In the drive of a rotary evaporator, a hollow hub turns at up to 200 rpm in two 30 × 42 × 7 mm ball bearings, whose facing sides are 15 mm apart and whose outer rings are held at that distance by a fixed sleeve of 38 mm bore. The hub is pressed through both inner rings from the front, and this part must pass the push from the front inner ring to the rear one, so that the front bearing's balls do not carry it alone. The hub measures 30.01 mm at its seats, which reach 1 mm in between the bearings from each side, and the inner rings are 34 mm outside; 2,000 parts are needed a year.

What counts here is a square, stiff path between two inner rings. A plain tube turned from 303 stainless does that. The steel cuts cleanly, and it does not rust if vapour finds its way into the drive.

The length is 15 mm, the same as between the outer rings. A longer tube would push the inner rings apart and load the balls sideways, and a shorter one would let the front ring shift before it was backed.

The 30.1 mm bore slides over the hub's 30.01 mm seats, so only the bearings are a press fit. Outside it measures 33 mm, 0.5 mm a side less than the inner rings, so it touches no other part of the bearings. It also keeps 2.5 mm from the fixed sleeve while it turns.

The end faces have π / 4 × (33² − 30.1²) = 144 mm². Each kilonewton of pressing force puts only 7 MPa on them.

The model, in OpenSCAD:

```openscad
// Inner spacer.

$fn = 96;

eps = 0.01;

BEARING_BORE = 30;  // 6806
BEARING_W = 7;
BEARINGS = [-29, -7];

// backs the front inner ring while the hub is pressed in
INNER_SPACER = [BEARING_BORE + 0.1, 33, BEARINGS[0] + BEARING_W, BEARINGS[1]];

module tube(bore, d, z0, z1) {
    translate([0, 0, z0])
        difference() {
            cylinder(d = d, h = z1 - z0);
            translate([0, 0, -eps])
                cylinder(d = bore, h = z1 - z0 + 2 * eps);
        }
}

tube(INNER_SPACER[0], INNER_SPACER[1], INNER_SPACER[2], INNER_SPACER[3]);
```
